- Carries a small servo motor inside a robot's elbow and lets its belt be tightened.
- Datum: the driven pulley's axis is x, forward; y is left and z up, in mm.
- Motor: 40 mm square, axis parallel to x at y 39.1, z -14.2, mounting face at x 50.5, body behind it. Pilot 30 mm; two M4 screws, put in from the motor's side, on a 46 mm circle at opposite corners.
- Casting: a pad at y 11, facing left, with M4 threads at x 28 and 39, z 19. A ledge 3 mm high runs along z at x 21.
- The belt needs 1.8 mm of travel each way between the axes.
- Belt pull: 80 N, 14 mm in front of the motor's face.
- 1,500 a year; dry, oil mist possible.

The motor's face stands square to the pad, so one bend joins them. I laser-cut the outline from 4 mm S235, bend it with a 4 mm inside radius, machine the holes, threads and slots, and zinc-plate it. Cut before the bend, they would be pulled out of shape: the lower M4 hole's edge is only about 2 mm from where the bend starts, and the pilot hole's and the nearer slot's about 5 mm, where two thicknesses, 8 mm, are needed. At 1,500 a year a stamping tool for this thickness would not pay.

The foot can only slide up and down, along the ledge, while the belt runs mostly sideways. Sliding therefore changes the belt's length slowly: from -5 to +7 mm of slide, the distance between the axes goes from 43.6 to 39.8 mm, about 1.9 each way. Hence two slots with 12 mm of travel. The foot's end bears on the ledge at x 21 and keeps the motor square while it moves.

The angle is 72 mm wide, because the motor sits low and the slots high. The upright is 51 mm tall, with a 30.3 mm hole for the pilot and M4 threads in the sheet. Beside that hole, 80 N x 14 mm bends it at about 10 MPa.

The part in CadQuery (millimetres):

```python
"""Motor angle."""

import math
import cadquery as cq

J4_SEAT = 88.5
REDUCER_INN = -20
MOTOR_PILOT, MOTOR_PCD, MOTOR_HOLES = 30, 46, (45, 225)
BELT_PITCH, BELT_TEETH = 3, 62
PULLEY_SMALL, PULLEY_LARGE, PULLEY_MIDDLE = 28, 40, 4
DRIVE_ANGLE, DRIVE_OVER, DRIVE_TURN = 160, 14, 20
SLOT_W = 4.5
ANGLE_T, ANGLE_FOOT_Y, ANGLE_Z, ANGLE_FOOT_X, ANGLE_SLOTS, ANGLE_HIGH, ANGLE_ROUND = 4, 11, (-36, 36), 21, [(28, 19), (39, 19)], 51, 20
ANGLE_TRAVEL = (-7, 5)  # it moves the J4 motor 1.9 each way along the belt


def polar(r, degrees, about=(0, 0)):
    return about[0] + r * math.cos(math.radians(degrees)), about[1] + r * math.sin(math.radians(degrees))


def ring(d, angles):
    return [polar(d / 2, a) for a in angles]


def pitch_radius(pitch, teeth):
    return teeth * pitch / math.tau


def centres(pitch, belt, small, large):
    """The distance between the pulleys at which the belt is taut."""
    r1, r2 = pitch_radius(pitch, small), pitch_radius(pitch, large)
    free = belt * pitch - math.pi * (r1 + r2)
    return (free + math.sqrt(free ** 2 - 8 * (r2 - r1) ** 2)) / 4


def bent(plane, corner, legs, t, length):
    """A sheet bent square, with an inside radius of t: from its outer corner, legs along the plane's x and y."""
    (x, y), (a, b) = corner, legs
    dx, dy = math.copysign(t, a), math.copysign(t, b)
    middle = plane.origin.z + length / 2
    return (
        cq.Workplane(plane)
        .polyline([(x, y), (x + a, y), (x + a, y + dy), (x + dx, y + dy), (x + dx, y + b), (x, y + b)])
        .close()
        .extrude(length)
        .edges(cq.selectors.NearestToPointSelector((x + dx, y + dy, middle)))
        .fillet(t)
        .edges(cq.selectors.NearestToPointSelector((x, y, middle)))
        .fillet(2 * t)
    )


# The face of the J4 motor: its normal runs along the shaft
J4_MOTOR = cq.Plane(
    origin=(
        J4_SEAT + REDUCER_INN - PULLEY_MIDDLE - DRIVE_OVER,
        *polar(-centres(BELT_PITCH, BELT_TEETH, PULLEY_SMALL, PULLEY_LARGE), DRIVE_ANGLE),
    ),
    xDir=(0, *polar(1, DRIVE_ANGLE + DRIVE_TURN)),
    normal=(1, 0, 0),
)
ANGLE_CORNER = (J4_MOTOR.origin.x + ANGLE_T, ANGLE_FOOT_Y)
ANGLE_LEGS = (ANGLE_FOOT_X - ANGLE_CORNER[0], ANGLE_HIGH)

angle = bent(cq.Plane.XY(origin=(0, 0, ANGLE_Z[0])), ANGLE_CORNER, ANGLE_LEGS, ANGLE_T, ANGLE_Z[1] - ANGLE_Z[0])
angle = angle.edges("|X and >Y").fillet(ANGLE_ROUND)

pilot = cq.Workplane(J4_MOTOR).circle((MOTOR_PILOT + 0.3) / 2).extrude(ANGLE_T)
screws = cq.Workplane(J4_MOTOR).pushPoints(ring(MOTOR_PCD, MOTOR_HOLES)).circle(4 / 2).extrude(ANGLE_T)
slots = (
    cq.Workplane("XZ", origin=(0, ANGLE_FOOT_Y, 0))
    .pushPoints([(x, z + sum(ANGLE_TRAVEL) / 2) for x, z in ANGLE_SLOTS])
    .slot2D(ANGLE_TRAVEL[1] - ANGLE_TRAVEL[0] + SLOT_W, SLOT_W, 90)
    .extrude(-ANGLE_T)
)

result = angle.cut(pilot).cut(screws).cut(slots)
```
